In a toy's drive, this gear turns the motion through a right angle. Datum: its fixed 2 mm steel pin is the z axis, and the motor's axis crosses it squarely at z 0.

The motor carries an 8-tooth acetal pinion, module 0.5, pressure angle 20°, tip radius 2.55, lying 4.4 to 8.9 mm from the pin. The bare shaft, 2 mm thick, ends 3.6 mm from the pin. The gear must turn three times slower than the motor, at up to 3,300 rpm, and takes 9 mN m at stall. It passes this on, slowed three times again, to a 30-tooth acetal wheel, module 0.5, 10 mm away, z -1.2 to 0.3.

Housing bosses stand at z -4.7 and z 0.75, and the side walls 7.6 mm from the pin. Greased and enclosed. Quantity: 200,000 a year, two in each toy.

Three to one from 8 teeth asks for 24 face teeth, and three to one into 30 teeth asks for a 10-tooth pinion. Both mates are acetal, so I choose PA6: unlike plastics wear less on each other.

The face teeth run from 5.8 to 7 mm radius on a disc 1.5 mm thick. Their flanks lie flatter toward the rim, where the motor's pinion rolls on a larger circle. They end at z -1.7, so the 30-tooth wheel passes 0.5 mm above them. Their load is light: 9 mN m at about 6 mm is 1.5 N.

The pinion's tip radius is 3.05 mm, which clears the motor shaft's end by 0.55 mm. Its teeth reach z 0.6. They bear more than the face teeth: 9 mN m at 2.5 mm is 3.6 N, on the 1.5 mm that mesh. All of it at the tip of one tooth, 1.03 mm high and 0.74 mm thick at the root, makes 27 MPa in bending; moist PA6 yields at 40 or more.

Face teeth and pinion look the same way, so one side of an injection mould forms both, and the 2.15 mm bore with them. A raised hub, 4 mm across, carries the gear on its boss. The gate lies in a pit beside it.

CAD program (FreeCAD, mm):

```python
"""Crown gear."""

from math import acos, cos, pi, radians, sin, tan

import FreeCAD as App
import Part
from FreeCAD import Vector

PIN_LEAD = 0.3
PIN_BORE = 2.15
MODULE = 0.5
PRESSURE = 20
SHIFT = 0.3
BACKLASH = 0.05
MOTOR_TEETH = 8
CROWN_TEETH = 24
PINION_TEETH = 10
CROWN_Z = (-4.25, -2.75, 0.6)
GEAR_HUB, GATE_R, GATE_PIT = (4, 0.3), 3.8, (2.4, 0.5)  # each gear runs on a raised hub, and has its gate in a pit
CROWN_FACE = (5.8, 7)

UP, DOWN = Vector(0, 0, 1), Vector(0, 0, -1)


def faceted(sections):
    """A solid with straight flanks between polygons of points."""
    return Part.makeLoft([Part.makePolygon(points + points[:1]) for points in sections], True, True)


def socket_hole(mouth, floor, d, lead=PIN_LEAD):
    """A round hole with a lead-in at its mouth."""
    top = Vector(0, 0, mouth + 0.1)
    hole = Part.makeCylinder(d / 2, top.z - floor, top, DOWN)
    return hole.fuse(Part.makeCone(d / 2 + lead + 0.1, d / 2 - 0.1, lead + 0.2, top, DOWN))


def tip_radius(teeth):
    return MODULE * (teeth / 2 + 0.8 + SHIFT)


def half_tooth(teeth, radius):
    """Half the angle that an involute tooth takes at a radius. Pinions are shifted out."""
    alpha = radians(PRESSURE)
    here = acos(min(1, MODULE * teeth / 2 * cos(alpha) / radius))
    return (pi / 2 + 2 * SHIFT * tan(alpha) - BACKLASH / MODULE) / teeth + tan(alpha) - alpha - tan(here) + here


def toothed(teeth, low, high):
    """A spur wheel about z, with a tooth on +x."""
    tip = tip_radius(teeth)
    root = MODULE * (teeth / 2 - 1.25 + SHIFT)
    start = max(root + 0.15, MODULE * teeth / 2 * cos(radians(PRESSURE)))

    def at(r, way, k):
        angle = 2 * pi * k / teeth + way * half_tooth(teeth, r)
        return Vector(r * cos(angle), r * sin(angle), low)

    edges = []
    for k in range(teeth):
        right, left = [[at(r, way, k) for r in (root, start, (start + tip) / 2, tip)] for way in (-1, 1)]
        edges += [
            Part.LineSegment(right[0], right[1]).toShape(),
            Part.Arc(right[1], right[2], right[3]).toShape(),
            Part.LineSegment(right[3], left[3]).toShape(),
            Part.Arc(left[3], left[2], left[1]).toShape(),
            Part.LineSegment(left[1], left[0]).toShape(),
            Part.LineSegment(left[0], at(root, -1, (k + 1) % teeth)).toShape(),
        ]
    return Part.Face(Part.Wire(edges)).extrude(Vector(0, 0, high - low))


def crown_tooth():
    """A face tooth: its flanks lie flatter toward the rim, where the pinion rolls on a larger circle."""
    tip, root = -MODULE * (MOTOR_TEETH / 2 + SHIFT - 0.85), CROWN_Z[1] - 0.02
    sections = []
    for radius in CROWN_FACE:
        rolling = radius * MOTOR_TEETH / CROWN_TEETH
        flank = tan(acos(MODULE * MOTOR_TEETH / 2 * cos(radians(PRESSURE)) / rolling))
        middle = rolling * (pi / MOTOR_TEETH - half_tooth(MOTOR_TEETH, rolling)) - 1.6 * BACKLASH
        at_root, at_tip = [middle - (z + rolling) * flank for z in (root, tip)]
        sections.append([
            Vector(radius, -at_root, root),
            Vector(radius, at_root, root),
            Vector(radius, at_tip, tip),
            Vector(radius, -at_tip, tip),
        ])
    return faceted(sections)


def gate_pit(face):
    """A pit in the underside of a wheel, outside its hub, in which the stub of its gate stays clear of everything."""
    d, deep = GATE_PIT
    return Part.makeCone(d / 2, (d - deep) / 2, deep, Vector(GATE_R, 0, face), UP)


def compound_gear(wheel, pinion, low, high):
    """A wheel and its pinion on a raised hub, with a bore for the pin."""
    d, raised = GEAR_HUB
    hub = Part.makeCone(d / 2, (d - raised) / 2, raised, Vector(0, 0, low), DOWN)
    gear = wheel.multiFuse([pinion, hub]).removeSplitter()
    return gear.cut(gate_pit(low)).cut(socket_hole(high, low - 1, PIN_BORE))


low, middle, high = CROWN_Z
disc = Part.makeCylinder(CROWN_FACE[1] + 0.1, middle - low, Vector(0, 0, low))
tooth = crown_tooth()
crown = disc.multiFuse([tooth.rotated(Vector(0, 0, 0), UP, 360 / CROWN_TEETH * k) for k in range(CROWN_TEETH)])

result = compound_gear(crown, toothed(PINION_TEETH, middle, high), low, high)
Part.show(result)
```
